Design the piston of a double-acting air cylinder with a 25 mm bore. Take its front face as datum.

- It travels 50.5 mm between two elastic stops whose faces are 60.5 mm apart. Each stop is a ring, 12 mm inside and 18.9 mm outside.
- The rod is 9.96 mm across. Its shoulder seats 1.5 mm behind the front face, and an 8 mm M8 x 1 stud follows.
- It carries a seal, 25 x 19 mm with a base 2.2 mm wide, and a split magnet ring, 24.4 x 19 x 2.5 mm, which works switches outside the bore.
- At the rear stop, a 3 mm air hole in the bore wall is centred 9 mm behind the datum. It must feed the rear chamber, and the seal may never reach it, even if the stop gives 1.5 mm.
- Pressure is up to 10 bar; 20,000 a year.

The stops leave 60.5 - 50.5 = 10 mm for the piston, and the air hole lies within that length. I therefore make two diameters: a skirt of 24.85 mm for the first 8.5 mm, then an 18 mm hub. The hub lands on the stop ring, and the space around it leaves about 2 mm of the 3 mm hole open.

The seal groove comes first, from 1.2 to 3.7 mm. If the stop gives 1.5 mm, the hole's edge is still at 6 mm. The magnet has its own groove behind, 2.65 mm wide. Both grooves go down to 19 mm.

Aluminium 6061-T6 is light and does not disturb the magnet's field. Skirt, grooves, pilot and thread are turned in one chucking, so the seal runs true to the rod. The hub follows in a second, and the piece is chromated.

The model, in CadQuery:

```python
"""Piston. z = 0 is the front face, where the rod enters; z runs to the rear. The hub keeps the rear air hole open."""

import cadquery as cq

BORE, STROKE = 25, 50
TRAVEL = STROKE + 0.5  # bumper to bumper; the stroke may run 0 to 1.5 over, never short
BODY_L = 87.5
ROD_D = 10
M8_FINE = (8, 1, 7)
CHAMFER = 0.3
RING_T = 1.2
RING_MARGIN = 1.8
COVER_FACE = RING_MARGIN + RING_T
COLLAR_L = 13.5
HEAD_L = 4.5
POCKET_DEPTH = 1.5
BUMPER_T = 3
BUMPER_PROUD = BUMPER_T - POCKET_DEPTH
PISTON_L = BODY_L - TRAVEL - 2 * (COVER_FACE + BUMPER_PROUD) - COLLAR_L - HEAD_L
PISTON_D, PISTON_SKIRT_L, PISTON_HUB_D = BORE - 0.15, 8.5, 18
PILOT_L = 1.5
PISTON_GROOVE_D = 19
MAGNET_AT = 4.85
MAGNET_GROOVE_W = 2.65
SEAL_AT, SEAL_GROOVE_W = 1.2, 2.5  # ahead of the magnet, clear of the rear feed however hard the piston lands


def groove(root_d, outer_d, at, width):
    """The ring to cut for a groove that starts at z = at."""
    return cq.Workplane("XY", origin=(0, 0, at)).circle(outer_d / 2).circle(root_d / 2).extrude(width)


r, hub_r, c = PISTON_D / 2, PISTON_HUB_D / 2, CHAMFER
pilot_r, thread_r = ROD_D / 2, M8_FINE[0] / 2
result = (
    cq.Workplane("XZ")
    .polyline([(pilot_r + c, 0), (r - c, 0), (r, c), (r, PISTON_SKIRT_L - c), (r - c, PISTON_SKIRT_L), (hub_r, PISTON_SKIRT_L),
               (hub_r, PISTON_L - c), (hub_r - c, PISTON_L), (thread_r + c, PISTON_L), (thread_r, PISTON_L - c),
               (thread_r, PILOT_L), (pilot_r, PILOT_L), (pilot_r, c)])
    .close()
    .revolve(360, (0, 0, 0), (0, 1, 0))
    .cut(groove(PISTON_GROOVE_D, BORE, MAGNET_AT, MAGNET_GROOVE_W))
    .cut(groove(PISTON_GROOVE_D, BORE, SEAL_AT, SEAL_GROOVE_W))
)
```
